Two of a drone's arms don't fold. Each is a carbon tube, 16 mm outside and 14 inside, gripped at two stations between a pair of flat plates. This piece is one half of the grip at a station; an identical half faces it.

With the tube's axis as datum, the plates' inner faces are 10 mm above and below, held there by spacers. Two M2.5 bolts pass through both plates, 11.5 mm to either side of the axis. At the inner station a third M2.5 bolt passes through the axis and the tube, to keep the motor upright.

The stations are 34 mm apart. A rotor 347 mm beyond the inner one lifts with 21 N, so a station sees up to 215 N. Salt spray, constant vibration. 800 a year.

The grip must stay tight under vibration, and nylon would creep under the bolts. So I mill it from 6061-T6 flat bar: one profile, faced on the back and cross-drilled in a jig, then anodised.

The seat is 15.92 mm in diameter for a 16 mm tube. The halves therefore squeeze the tube before the plates come to rest on their spacers. A gap of 0.6 mm between the halves keeps them from meeting first.

The whole back, 29 x 7 mm, bears on the plate, so 215 N spreads to about 1 MPa and no washers are needed between them.

All halves have three 2.9 mm holes, though only the inner station uses the middle one; one part then serves everywhere. At 7 mm thick there are 2 mm of metal on either side of each hole, and 2 mm between the outer holes and the seat.

The part in CadQuery (millimetres):

```python
"""Half clamp. Lies flat; the tube's axis is z. Its whole back bears on a hub plate."""

import cadquery as cq

M25_CLEAR = 2.9
POST_H = 20
HUB_GAP = POST_H
TUBE_D = 16
CLAMP, CLAMP_BOLTS, CLAMP_GAP, CLAMP_SEAT = (29, HUB_GAP / 2, 7), 23, 0.6, TUBE_D - 0.08  # the seats close on the tube before the plates meet their spacers

seat = cq.Workplane("XY").circle(CLAMP_SEAT / 2).extrude(CLAMP[2] / 2, both=True)

clamp = (
    cq.Workplane("XY", origin=(0, CLAMP_GAP / 2, 0))
    .box(CLAMP[0], CLAMP[1] - CLAMP_GAP / 2, CLAMP[2], centered=(True, False, True))
    .cut(seat)
    .faces(">Y")
    .workplane(origin=(0, CLAMP[1], 0))
    .rarray(CLAMP_BOLTS / 2, 1, 3, 1)
    .hole(M25_CLEAR)
)

result = clamp
```
